At the front of an outdoor actuator a 30 mm rod slides out through this cap. The cap closes the guide tube, holds the rod's wiper and keeps the guide bush in place.

Datum: the cap's rear face, on the rod axis.

- Tube end: 49 mm square with 7 mm corners, 54 mm over its belly and 55 mm over its side ribs. Four M5 threads on a 37 mm square.
- A gasket between them is cut from 2 mm sheet and must be squeezed to 1.5 mm; it has 8.2 mm holes round the screws.
- The bush enters from behind with a neck of 35.97 mm, 6.5 mm long. Its 40 mm shoulder bears on the rear face and also fits the tube.
- A bought wiper for 30 x 38 mm, 5 mm wide at its seat, follows the bush directly.
- At the end of an overrun the bush pushes forward with 3,000 N.

Mud, hosing and frost are normal. Yearly need: 3,000.

The cap follows the tube's outline and needs screw recesses and raised lands, so it is die-cast in A380. Only its bore and groove need close machining, and one set-up cuts both, so wiper and bush share an axis.

The bore is 36 mm right through. A 38 mm groove, 5 mm wide, starts where the bush ends and leaves a 1 mm lip in front, which keeps the wiper from being dragged out with the rod. A round nose 3 mm high gives the groove its depth without thickening the whole cap.

Four lands, 8 mm across and 1.5 mm high, pass through the gasket's holes and meet the tube. They set the squeeze at 25% and let the screws clamp metal on metal. At the stop each M5 screw carries 3,000 / 4 = 750 N.

The screw heads sit on 6 mm of metal: the 4.5 mm base and the 1.5 mm land. Blind pockets behind the side ribs leave about 3 mm there. With these alone the 9.5 mm body would cast as a lump in four places: above and below the bore 9 x 9.5 mm would be solid, and between the two pockets of each side 7.5 x 9.5 mm, over a length of 12 mm; pores could open into the wiper's groove. So the places above and below each have a curved pocket from behind, 3.5 mm wide, 5 mm deep and 50° long between the middles of its round ends, on a radius of 22.25 mm; it leaves 2.5 mm toward the bore, 3 mm outside and 4.5 mm in front. At each side a straight slot from behind, 2.5 mm wide and 5 mm deep, with its middle 21.75 mm from the axis, joins the two pockets; it leaves 2.5 mm toward the bore and outside. The groove starts 6.5 mm from the rear face and is 1 mm deeper than the bore, so pockets and slots of this depth, with 3° of draft, pass its corner at 2.3 mm. They all start at least 0.5 mm outside the bush's shoulder, and leave the gasket a rim of 2.5 mm or more. The bush centres the cap, so it needs no dowels.

The model, in build123d:

```python
"""Nose cap."""

import math
from functools import cache
from build123d import *

LEAD_IN = 0.5
GASKET = 1.5
LAND_R = 4
STOCK = 0.5  # off the diameter of the cast bore, for machining
CLEAR = {3: 3.2, 4: 4.3, 5: 5.5}
TUBE_HALF = 24.5
TUBE_CORNER = 7
TUBE_BELLY = 27
TUBE_FLANK = [(25.5, 4.3), (27.5, 6.3), (27.5, 11), (TUBE_HALF, 15.5)]  # sensor groove and its rib
TUBE_SCREWS = [(sx * 18.5, sy * 18.5) for sx in (1, -1) for sy in (1, -1)]
CAP_BASE, CAP_RAISED, NOSE_D, NOSE_L = 4.5, 5, 41, 3
CAP_POCKETS, CAP_POCKET_D = [(sx * 22, sy * 8.5) for sx in (1, -1) for sy in (1, -1)], 5
CAP_ARC_R, CAP_ARC_W, CAP_ARC = 22.25, 3.5, 50  # curved pockets above and below the bore
CAP_SLOT_AT, CAP_SLOT_W = 21.75, 2.5  # slots that join the two pockets of each side
CAP_CORE_L = 5  # depth of curved pockets and slots, which keeps them 2.3 from the wiper's groove
WIPER_D = 38
WIPER_SEAT = 5
WIPER_LIP = 1
BUSH_D = 36
DRAFT = 1.5
BOSS_DRAFT = 3
RIB_T = 3
CAP_H = CAP_BASE + CAP_RAISED + NOSE_L


def half_section(points):
    with BuildSketch(Plane.XZ) as s:
        Polygon(*points, align=None)
    return s.sketch


def seat(d, depth, mouth=LEAD_IN):
    """A flat-bottomed bore down from z = 0, with its lead-in."""
    r = d / 2
    with BuildPart() as p:
        revolve(half_section([(0, -depth), (r, -depth), (r, -mouth), (r + mouth, 0), (0, 0)]), Axis.Z)
    return p.part


def level(sketch, z=0, inset=0):
    """The sketch at height z, drawn in all round by inset; its arcs stay true arcs."""
    with BuildSketch(Plane.XY.offset(z)) as s:
        add(sketch)
        if inset:
            edges = [e for e in offset(amount=-inset).wire().order_edges() if e.length > 0.01]
            with BuildLine():
                for edge, after in zip(edges, edges[1:] + edges[:1]):
                    if edge.geom_type == GeomType.LINE:
                        Line(edge @ 0, after @ 0)
                    else:
                        ThreePointArc(edge @ 0, edge @ 0.5, after @ 0)
            make_face(mode=Mode.REPLACE)
    return s.sketch


def disc(d, z, at=(0, 0)):
    with BuildSketch(Plane.XY.offset(z)) as s:
        with Locations(at):
            Circle(d / 2)
    return s.sketch


def corners(sketch):
    """The vertices at which an outline has a kink."""
    found = []
    for v in sketch.vertices():
        ways = [e.tangent_at(t) for e in sketch.edges() for t in (0, 1) if (e.position_at(t) - Vector(v)).length < 1e-4]
        if abs(ways[0].dot(ways[1])) < 0.999:
            found.append(v)
    return found


def both_sides(right):
    return right + [(-x, y) for x, y in reversed(right)]


@cache
def tube_outline():
    with BuildSketch() as s:
        upper = TUBE_FLANK + [(TUBE_HALF, TUBE_HALF)]
        Polygon(*both_sides([(x, -y) for x, y in reversed(upper)] + upper), align=None)
        fillet([v for v in s.vertices() if abs(v.Y) > TUBE_HALF - 1], TUBE_CORNER)
        with BuildSketch():
            Circle(TUBE_BELLY)
            Rectangle(TUBE_BELLY, 3 * TUBE_BELLY, mode=Mode.INTERSECT)
        fillet(corners(s.sketch_local), 2)
    return s.sketch


def notches(screws, r, middle=(0, 0)):
    """A rounded corner about each screw, open away from the middle."""
    with BuildSketch() as s:
        with Locations(*[(x + math.copysign(r, x - middle[0]), y + math.copysign(r, y - middle[1])) for x, y in screws]):
            RectangleRounded(4 * r, 4 * r, r)
    return s.sketch


def rims(part, z):
    """The outer edges of the screw recesses whose seats lie at height z."""
    seats = [f for f in part.faces().filter_by(Plane.XY) if abs(f.center().Z - z) < 1e-3]
    seat_edges = {e for f in seats for e in f.edges()}
    walls = [f for f in part.faces() if f.bounding_box().min.Z > z - 0.01 and f not in seats and seat_edges & set(f.edges())]
    edges = [e for f in walls for e in f.edges() if e not in seat_edges]
    return [e for e in edges if edges.count(e) == 1]


def top_edges(part):
    return part.faces().sort_by(Axis.Z)[-1].edges()


def curved_slot(way, z, inset=0):
    """A slot that runs round the bore at height z, drawn in all round by inset."""
    with BuildSketch() as s:
        SlotArc(CenterArc((0, 0), CAP_ARC_R, way - CAP_ARC / 2, CAP_ARC, mode=Mode.PRIVATE), CAP_ARC_W - 2 * inset)
    return Pos(0, 0, z) * s.sketch


def cap_bore():
    """The cored bore, and the blind pockets and slots round it that keep the body from casting as a lump"""
    with BuildPart() as p:
        extrude(disc(BUSH_D - STOCK, 0), CAP_H, taper=DRAFT)
        for at in CAP_POCKETS:
            extrude(disc(CAP_POCKET_D, 0, at), CAP_BASE + CAP_RAISED - RIB_T, taper=BOSS_DRAFT)
        for way in (90, 270):  # above and below the bore
            loft([curved_slot(way, 0), curved_slot(way, CAP_CORE_L, CAP_CORE_L * math.tan(math.radians(BOSS_DRAFT)))])
        with BuildSketch():  # from pocket to pocket at each side
            with Locations((CAP_SLOT_AT, 0), (-CAP_SLOT_AT, 0)):
                Rectangle(CAP_SLOT_W, 2 * CAP_POCKETS[0][1])
        extrude(amount=CAP_CORE_L, taper=BOSS_DRAFT)
    return p.part


@cache
def cap_casting():
    face = CAP_BASE + CAP_RAISED
    with BuildPart() as p:
        extrude(tube_outline(), face, taper=DRAFT)
        fillet(top_edges(p), 1.5)
        extrude(level(notches(TUBE_SCREWS, 5.4), CAP_BASE), face, taper=-BOSS_DRAFT, mode=Mode.SUBTRACT)
        fillet(rims(p, CAP_BASE), 0.7)
        extrude(disc(NOSE_D, face - 2), NOSE_L + 2, taper=DRAFT)
        fillet(top_edges(p), 0.4)
        for at in TUBE_SCREWS:
            extrude(disc(2 * LAND_R, 0, at), -GASKET, taper=BOSS_DRAFT)
        add(cap_bore(), mode=Mode.SUBTRACT)
    return p.part


with BuildPart() as p:
    add(cap_casting())
    with Locations(Rot(180, 0, 0)):  # H7 seat for the bush
        add(seat(BUSH_D, CAP_H, 0.3), mode=Mode.SUBTRACT)
    with Locations((0, 0, CAP_H)):
        add(seat(BUSH_D, WIPER_LIP, 0.2), mode=Mode.SUBTRACT)
    extrude(disc(WIPER_D, CAP_H - WIPER_LIP), -WIPER_SEAT, mode=Mode.SUBTRACT)
    with Locations(*TUBE_SCREWS):
        Hole(CLEAR[5] / 2)

result = p.part
```
